The first axis of a robot is driven by a toothed belt. This part hangs the motor in the base and lets a fitter tension the belt. Axes: x forward from the robot's vertical axis, z up from the floor.

- Four bosses face down at z = 151, with M5 threads at x = −132.5 and −106.5, y = ±48.
- The motor hangs with its shaft up, nominally at x = −112.5. It must shift 3 mm either way along x.
- Motor: 80 mm square flange with its face at z = 145, 70 mm pilot, four holes for M6 on a 90 mm circle, screwed from below.
- Belt pull on the shaft: up to 450 N, forward.
- The belt is drawn tight from the rear, through an opening in the base, with a spring balance.
- A cable tie mount needs an M3 thread at about x = −80, y = −50.
- Room: y = ±73, back to x = −170 and forward to x = −60, where a cable drum turns. On the −y side the base wall stands at y = −63 ahead of x = −82, and an earth lug reaches y = −60 behind x = −144.
- Yearly need: 500.

The bosses are at z = 151 and the motor's face at 145, so a flat plate 6 mm thick fills the gap. I cut it by laser from S235, tap it and zinc plate it. The 2.5 mm core hole of the M3 thread is drilled, as it is too small for the laser in 6 mm plate. Steel gives the M6 motor screws a full diameter of thread in that thickness.

The plate is 84 × 116 mm. The 116 mm width puts its fixing screws outside the 80 mm motor, where a key reaches them from below. They pass through four slots, 5.5 mm wide, which let the plate move 3 mm each way along x. At 6 N m each M5 clamps with about 5 kN, so four hold 4 × 5,000 × 0.15 = 3,000 N against the belt's 450.

Two 6 mm eyes near the rear edge, 100 mm apart, take the hooks of the spring balance, so the pull stays square. The centre hole is 70.4 mm for the motor's pilot. One M3 thread near the front takes the tie mount.

CAD program (CadQuery, mm):

```python
"""J1 motor plate. The plate slides along x, away from the driven pulley, to tension the belt.
The origin is on the motor's axis, nominally 112.5 behind the robot's; z = 0 is the motor's face, 145 above the floor."""

import cadquery as cq

CLEAR = {3: 3.4, 4: 4.5, 5: 5.5, 6: 6.6, 8: 9, 10: 11}
MOTOR_PILOT, MOTOR_PCD, MOTOR_M = 70, 90, 6
PLATE_T = 6
PLATE_1_SLOTS = [(-20, -48), (6, -48), (6, 48), (-20, 48)]
PULL_EYES = [(-34, -50), (-34, 50)]  # a spring balance draws the J1 belt tight through the rear opening
SLOT_TRAVEL = 6
PLATE_TIE = (32, -50)

result = (
    cq.Workplane("XY")
    .box(84, 116, PLATE_T, centered=(True, True, False))
    .edges("|Z")
    .fillet(8)
    .faces(">Z")
    .workplane(origin=(0, 0, 0))
    .hole(MOTOR_PILOT + 0.4)
    .pushPoints(PULL_EYES)
    .hole(6)
    .pushPoints(PLATE_1_SLOTS)
    .slot2D(SLOT_TRAVEL + CLEAR[5], CLEAR[5])
    .cutThruAll()
    # motor screws
    .polarArray(MOTOR_PCD / 2, 45, 360, 4)
    .hole(MOTOR_M)
    # tie mount
    .pushPoints([PLATE_TIE])
    .hole(3)
)
```
